Hot-melt glue passes through this elbow from an upright cartridge into the side of a heated manifold, at 0.7 MPa. Datum is the manifold's 4 mm port in its upright side face: the port lies in a recess with an O-ring 9 mm across, and M4 threads 9.5 mm deep stand 8 mm to each side at the same height. The cartridge's neck stands 30 mm out from that face; it ends in a plug of 11.95 mm, 11 mm long, with its own O-ring, and its 18 mm shoulder rests 19 mm above the port and presses down with 280 N. The manifold runs at 200 °C on 150 W of heaters, while the cartridge must stay at 130 °C. One per machine makes 300 a year.

The block must pass glue but little heat. Over 30 mm and a 26 by 28 mm section, a 70 K difference drives about 27 W through stainless steel; aluminium would carry some ten times that, more than the heaters give. So it is milled from 303.

Two drilled passages meet in a right angle: 4.5 mm from the manifold face and 4 mm from above, each a little past the other, so no plug is needed. The top is reamed 12 mm for the neck's plug and 11.5 mm deep, so the shoulder lands on the top face before the plug bottoms. The manifold face stays plain and flat for the O-ring.

The 280 N thrust tips the block about its lower edge, 9 mm under the screws. The two M4 screws, which pass through its full 42 mm length, share 280 × 30 / 9 = 933 N.

CAD program (CadQuery, mm):

```python
"""Feed block. z is up; the manifold's port is centred at (0, 45, 132), and the block stands out from it along +y."""

import math
import cadquery as cq

CLEARANCE = {3: 3.4, 4: 4.5, 5: 5.5, 6: 6.6, 8: 9}  # ISO 273
DRILL_POINT, LEAD_IN = 118, 0.3

MANIFOLD_Y = (-15, 45)
FEED_Z = 132
PASSAGE = 4
PORT_SCREWS = (-8, 8)
SEAL_BORE = 12
BARREL_Y, FEED_BLOCK_Z, FEED_BLOCK_END = 75, (123, 151), 87
NECK_Z = 140

WIDTH = 26
LENGTH = FEED_BLOCK_END - MANIFOLD_Y[1]
HEIGHT = FEED_BLOCK_Z[1] - FEED_BLOCK_Z[0]


def drill(plane, d, depth):
    """A blind hole with a drill point, from the plane's origin along its y axis."""
    point = d / 2 / math.tan(math.radians(DRILL_POINT / 2))
    return (
        cq.Workplane(plane)
        .polyline([(0, 0), (d / 2, 0), (d / 2, depth), (0, depth + point)])
        .close()
        .revolve(360, (0, 0, 0), (0, 1, 0))
    )


barrel_top = (0, BARREL_Y, FEED_BLOCK_Z[1])
port = (0, MANIFOLD_Y[1], FEED_Z)
down = cq.Plane(origin=barrel_top, xDir=(1, 0, 0), normal=(0, 1, 0))
inward = cq.Plane(origin=port, xDir=(1, 0, 0), normal=(0, 0, 1))

screw_holes = (
    cq.Workplane("XZ", origin=port)
    .pushPoints([(x, 0) for x in PORT_SCREWS])
    .circle(CLEARANCE[4] / 2)
    .extrude(-LENGTH)
)

result = (
    cq.Workplane("XY", origin=(0, MANIFOLD_Y[1], FEED_BLOCK_Z[0]))
    .box(WIDTH, LENGTH, HEIGHT, centered=(True, False, False))
    .edges("|Z and >Y")
    .fillet(1)
    # seal bore, with its lead-in
    .faces(">Z")
    .workplane(origin=barrel_top)
    .hole(SEAL_BORE, FEED_BLOCK_Z[1] - NECK_Z + 0.5)
    .faces(">Z")
    .edges(cq.selectors.RadiusNthSelector(-1))
    .chamfer(LEAD_IN)
    # passages
    .cut(drill(down, PASSAGE, FEED_BLOCK_Z[1] - FEED_Z + 2.5))
    .cut(drill(inward, PASSAGE + 0.5, BARREL_Y - MANIFOLD_Y[1] + 1))
    .cut(screw_holes)
)
```
